- Guards the rollers of a counter-top rice machine. Staff must see the rice through it, and finished balls leave underneath.
- Datum: x from the centre, y back from the side walls' front edges, z from the bench.
- Walls: 167.6 mm over their outsides, top corner at z 328.8. A lid starts above that edge and is lifted by its front.
- Glued inside: a flat clear pane; two 6 mm hooks at x ±56 to 62, hanging on a rod at y 8, z 319; two 8 mm catches at x ±57.1 to 65.1, z 160 to 179.
- Nuts behind it reach forward to y 1.5.
- The nearest driven rollers begin at y 18.5, with their undersides at z 87.
- Balls 21 mm high pass under it on a surface at z 52.5.
- Room forward to y −25.
- Lifted off and washed daily.
- 300 a year; little money for tooling.

A shallow shell at this volume suits vacuum forming: one simple mould, and ABS with a 2.5 mm wall. The shell stands 18 mm ahead of the walls. Its 21 mm side corners are larger than its depth, so even at the back edge the sides still lean about 10 degrees and leave the mould freely.

The bottom slopes back from z 108 to an open edge at z 79. That leaves 26.5 mm over the surface, 5.5 more than a ball needs; a higher edge would let hands in further. Alone, the cover doesn't guard the rollers from below: a hand fits under the edge and meets them about 20 mm behind it, where ISO 13857 asks for 850 mm behind a slot this high and wide. Lowering the edge can't mend that, since even a ball's own 21 mm calls for the same distance. Nor can a sensor at the edge: at the 2 m/s that ISO 13855 reckons with, a hand covers those 20 mm in 0.01 s. So the deck's designer is asked for a clear hood that closes off the balls' surface in front and at the sides. It stands on the deck around the turntable, 163 mm wide and 2 mm thick, from z 40 to z 81, and runs from y −84.5 back to y −5. There it ends 5 mm from the walls and 1.4 mm from the cover's slope. Behind slots of up to 6 mm ISO 13857 asks for 10 mm, and the rollers are over 18 mm away. Lifted 12 mm off its rod, the cover comes away over the hood.

The designer of the electrics is asked for two switches in series, so that one stuck contact can't keep the rollers running. They stop the rollers before the hood has opened 3 mm, and let them run again once it is shut; in the circuit of the cover's own switch, the machine would have to be switched off and on after every tableful. Drawn forward by 3 mm, the hood leaves 8 mm at the walls; ISO 13857 asks for 20 mm behind such a slot, and from there the rollers are over 40 mm away. Until the hood and its switches are fitted, the rollers mustn't run.

Balls are taken with the rollers at rest, which costs output. A tableful is three balls, formed in 9 s; if emptying it takes 4 s, 1200 balls an hour become about 830. The lead engineer needs to know of that loss. The model below holds only the cover.

The window is cut after forming, 108 × 112 mm with 12 mm corners. With a 3 mm lap for glue, the pane ends at x 57, just beside the catches.

The top ledge slopes down toward the front. A notch in it, about 33 mm wide at its mouth and 7.5 deep, gives a finger room under the lid. Two shallow seats beside it take labels.

The model, in CadQuery:

```python
"""Front cover."""

from math import atan2, cos, radians, sin, sqrt, tan
import cadquery as cq

WIDTH = 170
HEIGHT = 350
SHEET = 1.2
HALF = WIDTH / 2 - SHEET
CREST_Y, CREST_Z, TOP_R = 120, 348, 385        # the arc along the top of the walls
COVER_WALL, COVER_DEPTH, COVER_R, COVER_GAP = 2.5, 18, 21, 0.5
OUTLET_Z, LIP_Z, LIP_R, LEDGE_Z, LEDGE_R = 79, 108, 6, 323.5, 3.5
WINDOW = (108, 112, 12)
WINDOW_Z = 188
NOTCH, LABEL, LABEL_X = (34, 24, 8), (18, 7, 0.5), 38


def wall_top(y):
    return CREST_Z - TOP_R + sqrt(TOP_R**2 - (y - CREST_Y) ** 2)


LEDGE_SLOPE = atan2(wall_top(0) - LEDGE_Z, COVER_DEPTH)
LIP_SLOPE = atan2(COVER_DEPTH - COVER_WALL, LIP_Z - OUTLET_Z)
LEDGE = cq.Plane(
    origin=(0, 0, wall_top(0)), xDir=(1, 0, 0), normal=(0, -sin(LEDGE_SLOPE), cos(LEDGE_SLOPE))
)


def cover_body(inset, back):
    """The front cover as a solid, so far inside its skin and drawn on to y = back."""
    front = inset - COVER_DEPTH
    ledge = lambda y: wall_top(0) + y * tan(LEDGE_SLOPE) - inset / cos(LEDGE_SLOPE)
    lip = lambda y: LIP_Z - (y + COVER_DEPTH - inset / cos(LIP_SLOPE)) / tan(LIP_SLOPE)
    centre, radius, draft = (HALF - COVER_R, COVER_R - COVER_DEPTH), COVER_R - inset, radians(3)
    leave = (centre[0] + radius * cos(draft), centre[1] - radius * sin(draft))
    side = (
        cq.Workplane("YZ", origin=(-WIDTH, 0, 0))
        .polyline([(front - 5, ledge(front - 5)), (front - 5, lip(front - 5)), (back, lip(back)), (back, ledge(back))])
        .close()
        .extrude(2 * WIDTH)
    )
    body = (
        cq.Workplane("XY")
        .moveTo(0, front)
        .lineTo(centre[0], front)
        .radiusArc(leave, -radius)
        .lineTo(leave[0] + (back - leave[1]) * tan(draft), back)
        .lineTo(0, back)
        .mirrorY()
        .extrude(HEIGHT)
        .intersect(side)
    )
    for face, size in ((">Z", LEDGE_R), ("<Z", LIP_R)):
        body = body.faces(face).edges().filter(lambda e: e.Center().y < back - 0.1).fillet(size - inset)
    return body


def notch_outline():
    """The finger notch under the lid, drawn on past the edge of the ledge."""
    top, bottom = NOTCH[0] / 2 + 2.5, NOTCH[1] / 2
    return (
        cq.Sketch()
        .polygon([(-top, 4), (-bottom, -NOTCH[2]), (bottom, -NOTCH[2]), (top, 4), (-top, 4)])
        .vertices("<Y")
        .fillet(3)
    )


def label_seats():
    return (
        cq.Sketch()
        .push([(LABEL_X, -COVER_DEPTH / 2), (-LABEL_X, -COVER_DEPTH / 2)])
        .rect(*LABEL[:2])
        .reset()
        .vertices()
        .fillet(2.1)
    )


extent = cq.Workplane("XY", origin=(0, -COVER_GAP - COVER_DEPTH, OUTLET_Z)).box(
    WIDTH, COVER_DEPTH, HEIGHT, centered=(True, False, False)
)
window = (
    cq.Workplane("XZ", origin=(0, 0, WINDOW_Z))
    .placeSketch(cq.Sketch().rect(*WINDOW[:2]).vertices().fillet(WINDOW[2]))
    .extrude(COVER_DEPTH + 1)
)
notch = (
    cq.Workplane(LEDGE)
    .workplane(offset=-(COVER_WALL + 1))
    .placeSketch(notch_outline())
    .extrude(2 * (COVER_WALL + 1))
)
labels = cq.Workplane(LEDGE).placeSketch(label_seats()).extrude(-LABEL[2])

cover = (
    cover_body(0, 3)
    .intersect(extent)
    .cut(cover_body(COVER_WALL, 6))
    .cut(window)
    .cut(notch)
    .cut(labels)
)

result = cover
```
